Link of an endless track for a small indoor robot. One robot has 84, so 252,000 are needed a year.

- Pins: steel, 1 x 25 mm, with a 1.1 mm knurl over 2 mm near one end. Pitch 9.25 mm. Pupils press them in by hand tool, and the pins must not creep out.
- Wheels: 14 teeth, pins on a 20.8 mm radius. Each wheel is two toothed discs, 3 mm thick, with 20 mm between them. Teeth are 2.9 mm wide at the root and 1.9 mm at the tip.
- Nothing else guides the track sideways.
- On the lower run the floor lies 3.5 mm under the pins' centres.
- Pull: up to 9.6 N when the motor stalls.
- Runs dry, on dusty floors, in both directions.

At a quarter of a million a year, a mould pays at once. HDPE runs dry on steel and takes a knurl without cracking.

The shoe is 18.8 mm wide and runs between the discs with 0.6 mm each side, so the wheels guide the track. Lugs outside the shoe bring the width to 26 mm and lie over the discs. They are 6 mm long at 9.25 mm pitch, which leaves 3.25 mm between lugs on the straight. Their corners are rounded by 1.7 mm, so that a 2.9 mm tooth still has room where the track bends.

The pin is at size in the lugs, one of which its knurl bites, and free in a 1.2 mm bore in the neighbour's round nose. That bore sits 0.08 mm back, so the pitch holds when the track is taut. A lip covers the 0.25 mm seam at the nose.

Chevrons 1.1 mm high reach the floor, with 20° flanks that leave the mould easily. The mould parts at the pins' level, and two slides form the bores. The lugs' small roots on the shoe are the place to pull-test first.

The part in CadQuery (millimetres):

```python
"""Track link. The pin is pressed through its lugs at the origin, and the next link's pin turns in its nose; x runs along the track, y inward.
The sprockets' teeth enter between the lugs, and the shoe runs between the discs, which guide it."""

import math
import cadquery as cq

PITCH = 9.25
TEETH = 14
AXLE_Z = 24
PITCH_R = PITCH / 2 / math.sin(math.pi / TEETH)  # of the pins round a wheel
TRACK_W = 26
SHOE_W = 18.8
SHOE_T, SHOE_IN = 2.4, 1.8  # from the pins to a shoe's outside, and to its smooth inside
SEAM_W, SEAM_LIP = 0.25, 0.5  # between a shoe's round nose and the next shoe, whose lip covers the seam
GATE_FLAT = 0.35  # off the nose's tip, inside the seam: room for the gate's stub
LUG, LUG_AT, LUG_PLAY = (6, SHOE_T + SHOE_IN, 1.7), 1, 0.2  # length, height, corner; its middle lies ahead of its pin
PIN_GRIP = 1
PIN_BORE = 1.2
BORE_BACK = 0.08  # so that the pitch holds when the track is taut
FIRST_PIN = 180 / TEETH - math.degrees(LUG_AT / PITCH_R)  # degrees past the foot of a wheel
TREAD_H = AXLE_Z - PITCH_R * math.cos(math.radians(FIRST_PIN)) - SHOE_T
CHEVRON = [(9.7, 4.7), (5.2, 9.3), (2, 9.3), (2, 6.7), (6.8, 1.9)]  # half of its root: ahead of the pin, and off the middle
TREAD_FLANK, TREAD_BLEND, TREAD_SUNK = 20, 0.5, 0.1  # degrees; the radius at its crest; its root lies so far in the shoe, and meets the round nose
SIDES = (-1, 1)  # right, left


def shoe_socket():
    """The room behind a shoe, in which the nose of the link before it turns."""
    radius = SHOE_T + SEAM_W
    lip_y = SEAM_LIP - SHOE_T
    lip_x = math.sqrt(radius**2 - lip_y**2)
    return (
        cq.Workplane("XY")
        .moveTo(radius, radius)
        .lineTo(radius, 0)
        .tangentArcPoint((lip_x, lip_y), relative=False)
        .lineTo(lip_x, -radius)
        .lineTo(-radius, -radius)
        .lineTo(-radius, radius)
        .close()
    )


edge, lug = SHOE_W / 2, (LUG_AT, LUG[1] / 2 - SHOE_T)

# shoe
link = (
    cq.Workplane("XY")
    .moveTo(0, -SHOE_T)
    .lineTo(PITCH, -SHOE_T)
    .tangentArcPoint((PITCH, SHOE_T), relative=False)
    .lineTo(0, SHOE_T)
    .close()
    .extrude(edge, both=True)
    .intersect(
        cq.Workplane("XY", origin=(0, SHOE_IN - SHOE_T, 0)).box(
            PITCH + SHOE_T - GATE_FLAT, 2 * SHOE_T, TRACK_W, centered=(False, True, True)
        )
    )
)

# tread, with sharp corners up its flanks
tread_h = TREAD_H + TREAD_SUNK
root = (
    cq.Workplane("XZ")
    .workplane(offset=SHOE_T - TREAD_SUNK)
    .polyline(CHEVRON + [(x, -z) for x, z in CHEVRON[::-1]])
    .close()
    .val()
)
crest = root.offset2D(-tread_h * math.tan(math.radians(TREAD_FLANK)), "intersection")[0]
crest = crest.translate(cq.Vector(0, -tread_h, 0))
tread = (
    cq.Workplane(obj=cq.Solid.makeLoft([root, crest], True))
    .faces("<Y")
    .edges()
    .fillet(TREAD_BLEND)
)
link = link.union(tread)

# lugs, with their roots on the shoe
for s in SIDES:
    link = link.union(
        cq.Workplane("XY")
        .box(LUG[0], LUG[1], TRACK_W / 2 - edge)
        .edges("|Z")
        .fillet(LUG[2])
        .translate((lug[0], lug[1], s * (TRACK_W / 2 + edge) / 2))
    )
link = link.cut(shoe_socket().extrude(edge + LUG_PLAY, both=True))

# pin and bore
link = link.cut(cq.Workplane("XY").circle(PIN_GRIP / 2).extrude(TRACK_W, both=True))
link = link.cut(
    cq.Workplane("XY")
    .center(PITCH - BORE_BACK, 0)
    .circle(PIN_BORE / 2)
    .extrude(TRACK_W, both=True)
)

result = link
```
